The smaller bench of our trainer is open at the back, where students could reach the robot controller and its wiring. Design the cover for that opening. It carries no load beyond a knock.

Heights are from the floor, widths from the middle of the opening. The two legs are 50 mm wide, with centres 355 mm to each side, and an 8 mm slot runs up the middle of each rear face. The bottom rail under them reaches from 100 to 150 mm. On each leg's centre line sit two round plastic caps, 20 mm across and 4.5 mm proud, at 177 and 662 mm.

Cover everything from the rail up to at least 600 mm. Stay within the legs' outer faces and below the deck edge at 810 mm. It must come off for service with one hex key. 100 a year.

A flat sheet is enough, since the legs hold it at both sides and nothing pushes on it. I use 1.2 mm DC01, laser-cut and powder-coated, 750 wide and 508 high, with 3 mm corners. It weighs 0.75 × 0.508 × 1.2 × 7.85 = 3.6 kg, so one person can hold it in place.

It reaches from 140 to 648 mm. The lower edge laps the bottom rail by 10 mm. The upper edge stops 4 mm below the upper caps, so only the lower pair needs holes. These are 22 mm, 1 mm clear all round the caps, and let the sheet lie flat on the legs.

Four 5.5 mm holes on the legs' centre lines, at 230 and 540 mm, take M5 button screws into nuts in the slots. The sides end 5 mm inside the legs' outer faces, so no sheet edge stands out at the corner.

The model, in build123d:

```python
"""Short rear panel, drawn flat: y is the height from the floor, the middle of the opening lies at x = -1030, and the outer face on z = 0."""

from itertools import product as combinations
from build123d import *

def grid(xs, ys, zs):
    """Every point with one of these x, y and z."""
    return list(combinations(*(v if isinstance(v, (tuple, list)) else (v,) for v in (xs, ys, zs))))


DOWN = (0, 0, -1)
RIGHT = (1, 0, 0)
BACK = (0, 1, 0)
CLEAR = {3: 3.4, 4: 4.5, 5: 5.5, 6: 6.6, 8: 9, 10: 11}  # ISO 273 clearance holes
FRAME_X = {"short": (-1410, -650), "long": (-350, 1410)}
LEG = 50  # square profile of legs and rails
CASTOR_H = 100
FLOOR_Z = CASTOR_H + LEG
SIDE_RAIL_Z = FLOOR_Z + LEG / 2 + 2
PANEL_T = 1.2
REAR_PANEL_Z = {"short": (140, 648), "long": (140, 555)}
PANEL_SCREW_Z = (230, 540)
BLUE_CAP = 20
GLAND_HOLE = 20.4
HIGH = (Align.CENTER, Align.CENTER, Align.MAX)


def facing(point, way):
    """A place at the point whose z looks that way."""
    return Plane(point, x_dir=BACK if abs(Vector(way).X) > 1e-9 else RIGHT, z_dir=way).location


def holes(points, way, diameter, depth):
    """Holes from the points, in a face that looks that way."""
    with Locations([facing(p, way) for p in points]):
        Cylinder(diameter / 2, depth, align=HIGH, mode=Mode.SUBTRACT)


def outline(points, radii=0, plane=Plane.XY):
    """A face through the corners, rounded by one radius or by a radius for each."""
    with BuildSketch(plane) as sketch:
        with BuildLine():
            Polyline(*points, close=True)
        make_face()
        for corner, radius in zip(points, radii if isinstance(radii, (tuple, list)) else [radii] * len(points)):
            if radius:
                fillet(sketch.vertices().sort_by_distance((*corner, 0))[0], radius)
    return sketch.sketch


def oblong(x, y, radius=0, plane=Plane.XY):
    """A rectangle between two x and two y of the plane."""
    return outline([(x[0], y[0]), (x[1], y[0]), (x[1], y[1]), (x[0], y[1])], radius, plane)


def leg_places(bench):
    x0, x1 = FRAME_X[bench]
    return x0 + LEG / 2, x1 - LEG / 2


def panel(x, y, screws, caps=(), tongue=None, bolts=(), gland=None):
    with BuildPart() as sheet:
        extrude(oblong(x, y, 3), PANEL_T)
        if tongue:
            extrude(oblong(*tongue, 3), PANEL_T)
        holes(screws, DOWN, CLEAR[5], PANEL_T)
        if caps:
            holes(caps, DOWN, BLUE_CAP + 2, PANEL_T)
        if bolts:
            holes(bolts, DOWN, CLEAR[8], PANEL_T)
        if gland:
            holes([gland], DOWN, GLAND_HOLE, PANEL_T)
    return sheet.part


bench = "short"

x0, x1 = FRAME_X[bench]

result = panel((x0 + 5, x1 - 5), REAR_PANEL_Z[bench], grid(leg_places(bench), PANEL_SCREW_Z, 0), grid(leg_places(bench), SIDE_RAIL_Z, 0))
```
